The part wanted here makes a flexible ball bearing oval, and so drives a strain wave gear. Datum: the top face of a hub's flange, on the motor axis.
- The bearing, 20 mm bore and 4.5 mm wide with a 0.75 mm inner ring, rests on that flange. It must be lifted 0.31 mm at two opposite places and keep its circumference, and must not creep upward.
- Lift must be available in steps of 0.003 mm, to close each gear's backlash.
- Hub: 8 mm round, with lugs to 13 × 5.99 mm along x, 3.9 mm high. The lugs' corners are rounded 1 mm, and their roots at the hub 1.6 mm. A circlip on it has its underside at 4 mm and sweeps 13.7 mm.
- Drive comes from a slider 1.5 mm thick lying on the flange: body 15.6 × 8.6 mm, and two tongues 3.99 mm wide along y, 16.4 mm over their ends. Its corners are rounded 2 mm on the body, 1 mm on the tongues and 1 mm where the two meet.
- The part must float at least 0.05 mm every way. Lost motion at the tongues: 0.01 mm.
- 0.175 N m, 400 rpm, greased. Screw heads pass at 6.4 mm. 3,000 a year.

Four quarter arcs make the oval. Their centres stand 1.05 mm off the axis, which lifts the long axis by 0.31 mm, lowers the short one as much and keeps the circumference. A step of 0.01 mm in that offset changes the lift by 0.003 mm, so seven grades come from one shape.

The oval is 0.02 mm over the bearing's bore for grip, and a lip 0.6 mm wide at the top stops the bearing from creeping. Underneath, a pocket 1.6 mm deep takes the slider, with 4.00 mm slots for its tongues. The opening over the hub is 8.15 mm, which lets the part float 0.075 mm, or 0.072 mm toward the lugs' rounded roots. The lugs have 0.3 mm at their sides and ends, and 0.18 mm at their corners. A recess 15 mm across and 1 mm deep sinks the circlip, so the total height is 5 mm.

I mill it from 42CrMo4 at 30 HRC. Oval, slot and pocket are cut in one set-up and so share one centre. Milling scatters by about 0.01 mm, and a grade is only 0.006 mm across the long axis, so each cam is gauged there and sorted by what it measures. Each also gets a slider selected for 0.01 mm of play at the tongues.

The model, in CadQuery:

```python
"""Wave cam. It floats both ways, so that the two meshes centre it; the bearing lies between its lip and the hub's flange."""

from math import cos, radians, sin, sqrt
import cadquery as cq

LEAD_IN = 0.3
WAVE_BORE = 20
WAVE_H = 4.5
OVAL = 1.05  # offset of the cam's four arcs from the axis; it lifts the teeth by 0.31
CAM_LIP, CAM_LIP_H, CAM_GRIP = 0.6, 0.5, 0.02
CLIP_ROOM_D, CLIP_ROOM_DEPTH = 15, 1
HUB_D = 8
LUG_L = 13
LUG_W = 6
LUG_CLEAR = 0.6
SLIDER_L, SLIDER_W, SLIDER_T, TONGUE_L, TONGUE_W = 15.6, 8.6, 1.5, 16.4, 4
FLOAT, SLIDER_CLEAR, SLIDER_END_PLAY = 0.15, 0.3, 0.1  # the cam's bore over the hub limits its float
SMALL_CORNER, CORNER, BIG_CORNER = 1, 1.6, 2
CAM_H = CAM_LIP_H + WAVE_H
POCKET_DEPTH = SLIDER_T + SLIDER_END_PLAY


def oval_arcs(r, offset=OVAL):
    """Centre, radius and first angle of four quarter arcs that are as long as a circle of radius r."""
    tight, wide = r - offset / sqrt(2), r + offset / sqrt(2)
    return [((offset, 0), tight, -45), ((0, -offset), wide, 45), ((-offset, 0), tight, 135), ((0, offset), wide, 225)]


def arc_point(centre, radius, angle):
    return (centre[0] + radius * cos(radians(angle)), centre[1] + radius * sin(radians(angle)))


def oval(d, z=0, offset=OVAL):
    arcs = oval_arcs(d / 2, offset)
    outline = cq.Workplane("XY", origin=(0, 0, z)).moveTo(*arc_point(*arcs[0]))
    for centre, radius, start in arcs:
        outline = outline.threePointArc(arc_point(centre, radius, start + 45), arc_point(centre, radius, start + 90))
    return outline.close()


def rounded_bar(length, width, corner, height):
    return cq.Workplane("XY").rect(length, width).extrude(height).edges("|Z").fillet(corner)


def cam_pocket():
    """The pocket for the slider's cross."""
    return (
        rounded_bar(SLIDER_L + SLIDER_CLEAR, SLIDER_W + SLIDER_CLEAR, BIG_CORNER, POCKET_DEPTH)
        .union(rounded_bar(TONGUE_W, TONGUE_L + SLIDER_CLEAR, SMALL_CORNER, POCKET_DEPTH))
        .edges("|Z")
        .edges(cq.selectors.BoxSelector((-3, -5, 0), (3, 5, POCKET_DEPTH)))  # the four inner corners
        .fillet(SMALL_CORNER)
    )


def cam_slot():
    """A round middle with a bar across it along x."""
    middle = cq.Workplane("XY").circle((HUB_D + FLOAT) / 2).extrude(CAM_H)
    return rounded_bar(LUG_L + LUG_CLEAR, LUG_W + LUG_CLEAR, CORNER, CAM_H).union(middle)


clip_room = cq.Workplane("XY", origin=(0, 0, CAM_H)).circle(CLIP_ROOM_D / 2).extrude(-CLIP_ROOM_DEPTH)

cam = (
    oval(WAVE_BORE + CAM_GRIP)
    .extrude(CAM_H)
    .union(oval(WAVE_BORE + 2 * CAM_LIP, WAVE_H).extrude(CAM_LIP_H))
    .cut(cam_pocket())
    .faces("<Z")
    .edges()
    .chamfer(LEAD_IN)
    .cut(cam_slot())
    .cut(clip_room)
)

result = cam
```
